A toy robot's right hand turns all the way round at the wrist by hand, stays where it is left, and can hold a 10 g accessory whose handle will be made to suit. It hangs from the forearm's end wall, which is 1.2 mm thick with a 4.7 mm bore and is split through the bore, so the two halves close round whatever passes through; above the wall there is room 6.9 mm across and 2.3 mm high, widening to 8 mm near the wall for a 4.5 x 1.5 mm rubber ring that gives the friction when squeezed to 1.1 mm. The hand may be pulled with 90 N for ten seconds and will be chewed and dropped; 100,000 right hands are made a year.

Because the forearm closes round the wrist, hand and pivot can be one moulding: a mushroom peg with a 4.5 mm neck and a 6.6 mm head, 1 mm thick. The head's underside stands 1.1 mm above the wall, which squeezes the ring by about a quarter, and the ring keeps the hand from spinning freely.

I mould it in rigid PVC, so that it turns against the forearm's ABS as an unlike plastic. It must be a toy grade without plasticiser or lead: a soft PVC would craze the ABS, let the peg's head fold and slip through the bore, and give off plasticiser in a child's mouth. A bore of about 2 mm runs down the peg into the palm and thins the thickest part. The neck still has about 12 mm², so 90 N gives 7 MPa. The head is worked harder: the ring bears on it about 0.75 mm outside the neck, and bends its 1 mm thickness there with 90 x 0.75 / (π x 4.5) = 4.8 N mm per mm, or about 29 MPa. Rigid PVC yields at about 45 MPa, so both hold.

The hand is a closed fist about 14 mm long, with four 3 mm fingers and bevelled edges. A hole of 3 x 3.7 mm passes through the grip from side to side for the accessory, and widens both ways so that its cores draw. The thumb makes it a right hand.

The model, in CadQuery:

```python
"""Fist right. Z rises along the peg; z = 0 is the top of the hand, 0.05 under the forearm's end wall."""

import math
import cadquery as cq

LIMB_WALL = 1.2
PIN_DRAFT = 0.6
FIRM_GAP = 1.15
GROOVE_DEPTH = 0.55
LIMB_GROOVE_W = 0.4
FAR = 32  # reaches out past the hand's side
WRIST_PEG, WRIST_HEAD, WRIST_HEAD_T, WRIST_BORE = 4.5, 6.6, 1, 2.2
PALM = [(0, 4.2, 5.2), (-3, 4.3, 5.5), (-6.5, 4.3, 5.7)]  # z, half thickness, half width
FINGER = [(0, -4.8), (3.5, -5.2), (3.7, -11.6), (2, -13.8), (0, -14.2), (-3.8, -13.7), (-5.6, -11.8), (-5.4, -7), (-3.2, -5.4)]
FINGER_W, FINGER_EDGE, FINGER_SHORT = 3, 0.45, (0.3, 0, 0.2, 0.9)  # from the index finger to the little one
FIST_PLAN = [(-9, 5.2), (0, 5.95), (2.4, 5.6), (5.5, 4.3)]  # x, half width
THUMB = [(-2, -0.6), (-3.6, -0.8), (-5.2, -4.8), (-7.8, -7.4), (-7.4, -10.4), (-5, -10.8), (-2, -10.9)]
THUMB_SIDES = [(-4.5, 0.02, 0.11), (-0.6, -0.12, 0.06)]  # y at the wrist, its fall along x and its rise along z
HAND_PLATE = (5.1, 4.5, -4.4, -11.4)  # x, half width, z from and to
HAND_PANEL, HAND_BEVEL = (2.4, 3.6), 0.7
PALM_EDGE, PALM_STEP = [(3.9, 4), (2.8, -2.4), (0.4, -5.2)], 0.3  # the ball of the thumb stands proud of the back of the hand
FINGER_SEAMS = {1: [[(0.8, -10.4), (1.9, -12)], [(-1.4, -7.7), (-6, -7.1)], [(0.7, -7.6), (0.7, -4.6)]], -1: [[(2, -7.2), (2, -4.6)]]}  # by the little finger, and by the thumb
FINGER_SEAM_Y = 5.2
GRIP_HOLE, GRIP_AT = (3, 3.7), (-0.3, -9.1)


def slope(degrees):
    return math.tan(math.radians(degrees))


def block(plane, at, w, h, length, draft=PIN_DRAFT):
    """A rib or pocket that starts w x h on the plane, and widens along its length."""
    ends = [(0, 0), (length, abs(length) * slope(draft))]
    return faceted(*[[plane.toWorldCoords((at[0] + a * (w / 2 + more), at[1] + b * (h / 2 + more), z))
                      for a, b in ((1, 1), (-1, 1), (-1, -1), (1, -1))] for z, more in ends])


def faceted(*sections):
    """A solid through polygons, with a flat facet between each two edges."""
    outlines = [sections[0], sections[-1]]
    for near, far in zip(sections, sections[1:]):
        for k in range(len(near)):
            outlines.append([near[k - 1], near[k], far[k], far[k - 1]])
    faces = [cq.Face.makeFromWires(cq.Wire.makePolygon(points, close=True)) for points in outlines]
    return cq.Solid.makeSolid(cq.Shell.makeShell(faces))


def finger(y, short):
    """A curled finger with bevelled edges."""
    full = cq.Wire.makePolygon([(x, 0, z + short * (z < -10)) for x, z in FINGER], close=True)
    edge = full.offset2D(-FINGER_EDGE, "intersection")[0]
    rows = [(y, edge), (y + FINGER_EDGE, full), (y + FINGER_W - FINGER_EDGE, full), (y + FINGER_W, edge)]
    return cq.Solid.makeLoft([wire.moved(cq.Location((0, at, 0))) for at, wire in rows], True)


def finger_seam(side, line, width=LIMB_GROOVE_W, start=FINGER_SEAM_Y):
    (x0, z0), (x1, z1) = line
    return (
        cq.Workplane("XZ", origin=(0, side * start, 0))
        .pushPoints([((x0 + x1) / 2, (z0 + z1) / 2)])
        .slot2D(math.hypot(x1 - x0, z1 - z0) + width, width, math.degrees(math.atan2(z1 - z0, x1 - x0)))
        .extrude(-side * FAR)
    )


def palm(inset):
    return cq.Solid.makeLoft([
        cq.Wire.makeEllipse(thick - inset, wide - inset, cq.Vector(0, 0, z), cq.Vector(0, 0, 1), cq.Vector(1, 0, 0))
        for z, thick, wide in PALM
    ])


def make_fist_left():
    plate_x, plate_half, plate_top, plate_end = HAND_PLATE
    plan = [*FIST_PLAN, *[(x, -y) for x, y in reversed(FIST_PLAN)]]
    corners = [(1, plate_top, -1), (-1, plate_top, -1), (-1, plate_end, 1), (1, plate_end, 1)]
    neck = LIMB_WALL + FIRM_GAP

    fingers = [finger((k - 2) * FINGER_W, short) for k, short in enumerate(FINGER_SHORT)]
    fist = cq.Workplane(obj=fingers[0])
    for other in fingers[1:]:
        fist = fist.union(other)

    plate = faceted(*[[(plate_x - under, side * (plate_half - less), z + way * less) for side, z, way in corners]
                      for under, less in ((0, 0.3 + HAND_BEVEL), (HAND_BEVEL, 0.3), (2.6, -0.1))])
    fist = fist.union(plate).intersect(cq.Workplane("XY").polyline(plan).close().extrude(-20))

    ball = (
        cq.Workplane("XZ")
        .polyline([*PALM_EDGE, (PALM_EDGE[-1][0], -10), (-10, -10), (-10, PALM_EDGE[0][1])])
        .close()
        .extrude(10, both=True)
        .edges("|Y")
        .fillet(2.5)
    )
    thumb = faceted(*[[(x, y - x * across + z * along, z) for x, z in THUMB] for y, across, along in THUMB_SIDES])
    peg = (
        cq.Workplane("XZ")
        .polyline([
            (0, -0.5),
            (WRIST_PEG / 2, -0.5),
            (WRIST_PEG / 2, neck),
            (WRIST_HEAD / 2, neck),
            (WRIST_HEAD / 2, neck + WRIST_HEAD_T - 0.3),
            (WRIST_HEAD / 2 - 0.3, neck + WRIST_HEAD_T),
            (0, neck + WRIST_HEAD_T),
        ])
        .close()
        .revolve(360, (0, 0, 0), (0, 1, 0))
    )
    fist = (
        fist.union(palm(PALM_STEP))
        .union(cq.Workplane(obj=palm(0)).intersect(ball))
        .union(thumb)
        .union(peg)
    )

    panel_plane = cq.Plane.named("YZ", (plate_x - GROOVE_DEPTH, 0, 0))
    fist = fist.cut(block(panel_plane, (0, (plate_top + plate_end) / 2), *HAND_PANEL, 2, 5))
    for side in (1, -1):
        fist = fist.cut(block(cq.Plane.named("XZ"), GRIP_AT, *GRIP_HOLE, side * 10))
    for side, lines in FINGER_SEAMS.items():
        for line in lines:
            fist = fist.cut(finger_seam(side, line))

    bore_r = (WRIST_BORE - 0.2) / 2
    bore = cq.Solid.makeCone(bore_r, bore_r + 12 * slope(PIN_DRAFT), 12, cq.Vector(0, 0, PALM[-1][0] + 0.5), cq.Vector(0, 0, 1))
    return fist.cut(bore)


piece = make_fist_left()

result = piece.mirror("XZ")
```
